On a treadmill the belt comes out from under a plastic hood. Toes and fingers must not get in there. Measure from the deck's top face and front edge.

- Belt: 410 mm wide and 1.6 mm thick, running on the deck. Nothing may touch it.
- Hood, above the front edge: underside 35 mm up in the middle and 28 mm at 210 mm to each side. Further out it dips to 17 mm.
- Fixing points: two screws of 4.2 mm, 255 mm each side of the middle and 16 mm behind the edge, with spacers 5 mm high.
- Footways begin 39 mm behind the edge.
- A shoe may push forward with 100 N.
- 60 a year.

The guard has to bridge the belt between two screws 510 mm apart, and stand up in front of the toes. A folded angle does both. I choose 2 mm S235, laser-cut, folded once and powder-coated black.

The flat leg is 26 mm deep and 530 mm long. On its spacers it clears the belt by 3.4 mm. A push of 100 N in the middle gives 100 x 510 / 4 = 12,750 N mm; the flat leg alone has 225 mm3, so 57 MPa.

The upright leg runs the full 530 mm too, and its top edge follows the hood: 31 mm above the deck in the middle, in an arc down to 24 mm at 210 mm, then sloping to 14 mm at 224 mm and level from there. That leaves at most 4 mm under the hood. At its ends the upright leg is only 9 mm high, so it is folded in a 12 mm die, which needs 8.5 mm. The flat leg has 4.5 mm holes for the screws.

A straight top edge is simpler, but it can't be higher than 24 mm and has to stop at 210 mm, where the hood dips. That stops a shoe but not a finger: a slim one gets through the 11 mm in the middle, and any finger past the ends, where up to 21 mm stay open between flat leg and hood. Behind the left end the drive pulley turns, with its belt only 4 mm in front of the deck's edge.

By ISO 13857 a slot of up to 4 mm needs 2 mm to the danger behind it, and one of up to 6 mm needs 10 mm. The slot under the hood has the 4 mm to the drive belt; the one under the flat leg is 5 mm high and 26 mm deep. Both keep fingers out.

The part in build123d (millimetres):

```python
"""Toe guard. x runs to the right from the middle, y forward, z up from the floor.
The deck's top face lies at z = 111, its front edge at y = -560."""

import math
from build123d import *

def sin(a): return math.sin(math.radians(a))


def cos(a): return math.cos(math.radians(a))


def tan(a): return math.tan(math.radians(a))


PZ = (0, 0, 1)
SIDES = (-1, 1)


def hole(at, along, d, depth, **more):
    """A hole from a face. more: tap and tap_depth (d is then the thread), pitch, countersink, ream."""
    return dict(at=at, along=along, d=d, depth=depth, **more)


ROLLER_D = 46
ROLLER_Z = 88
DECK_TOP = ROLLER_Z + ROLLER_D / 2
BUTTON_X = 255
TOE_T, TOE_HALF, TOE_Y, TOE_RISE, TOE_TOP = 2, 265, (-560, -586), 5, 142   # an angle over the belt that shuts the gap under the hood to 4 or less
TOE_ARC, TOE_LOW = (210, 135), (224, 125)            # its top edge follows the hood: where the arc ends and where the slope ends, as x and z
TOE_SCREWS = [(s * BUTTON_X, -576) for s in SIDES]
TOE_HOLE = 4.5
LOW = (Align.CENTER, Align.CENTER, Align.MIN)
CUT = Mode.SUBTRACT


def peg(at, along, d, length, mode=Mode.ADD):
    with Locations(Plane(at, z_dir=along)):
        Cylinder(d / 2, length, align=LOW, mode=mode)


def tap_drill(d, pitch=None):
    return round(d - (pitch or {3: 0.5, 4: 0.7, 5: 0.8, 6: 1, 8: 1.2, 10: 1.5}[d]), 2)


def drilled(holes):
    for h in holes:
        at, way = Vector(h["at"]), Vector(h["along"])
        d = tap_drill(h["d"], h.get("pitch")) if "tap" in h else h["d"]
        peg(at - way * 0.5, way, d, h["depth"] + 0.5 + 0.01 * (not h.get("point")), CUT)
        if "tap" in h:
            peg(at - way * 0.5, way, h["d"], h["tap_depth"] + 0.5, CUT)
        if h.get("point"):
            with Locations(Plane(at + way * h["depth"], z_dir=way)):
                Cone(d / 2, 0, d / 2 / tan(59), align=LOW, mode=CUT)
        if "countersink" in h:
            with Locations(Plane(at, z_dir=way)):
                Cone(h["countersink"] / 2, 0, h["countersink"] / 2, align=LOW, mode=CUT)


def track(start, heading, moves):
    """Stations (x, y, heading) of a line of straights (length) and bends (angle, radius); a positive angle turns left."""
    stations = [(*start, heading)]
    for move in moves:
        x, y, a = stations[-1]
        if isinstance(move, tuple):
            b, r = a + move[0], math.copysign(move[1], move[0])
            stations.append((x + r * (sin(b) - sin(a)), y - r * (cos(b) - cos(a)), b))
        else:
            stations.append((x + move * cos(a), y + move * sin(a), a))
    return stations


def folded(plane, start, heading, moves, t, width):
    """A strip of thickness t whose middle follows the track in the plane, width/2 to each side of it."""
    stations = track(start, heading, moves)
    with BuildSketch(plane) as section:
        with BuildLine():
            edges = [[(x - k * sin(a), y + k * cos(a)) for x, y, a in stations] for k in (t / 2, -t / 2)]
            for edge in edges:
                for a, b, move, station in zip(edge, edge[1:], moves, stations):
                    TangentArc(a, b, tangent=(cos(station[2]), sin(station[2]))) if isinstance(move, tuple) else Line(a, b)
            Line(edges[0][0], edges[1][0])
            Line(edges[0][-1], edges[1][-1])
        make_face()
    extrude(section.sketch, width / 2, both=True)


TOE_FOOT = DECK_TOP + TOE_RISE
# The upright leg starts TOE_T too high, and is then cut to its top edge
TOE_FOLD = (Plane.YZ, (TOE_Y[0] - TOE_T / 2, TOE_TOP + TOE_T), -90, [TOE_TOP - TOE_FOOT - TOE_T, (-90, 1.5 * TOE_T), TOE_Y[0] - TOE_Y[1] - 2 * TOE_T], TOE_T, 2 * TOE_HALF)

with BuildPart() as p:
    folded(*TOE_FOLD)
    with BuildSketch(Plane.XZ.offset(-TOE_Y[0])) as above:
        with BuildLine():
            right = [TOE_ARC, TOE_LOW, (TOE_HALF + 1, TOE_LOW[1]), (TOE_HALF + 1, TOE_TOP + 2 * TOE_T)]
            left = [(-x, z) for x, z in right]
            ThreePointArc(left[0], (0, TOE_TOP), right[0])
            Polyline(*right, *left[::-1])
        make_face()
    extrude(above.sketch, 2 * TOE_T, both=True, mode=CUT)
    drilled([hole((x, y, TOE_FOOT), PZ, TOE_HOLE, TOE_T) for x, y in TOE_SCREWS])

result = p.part
```
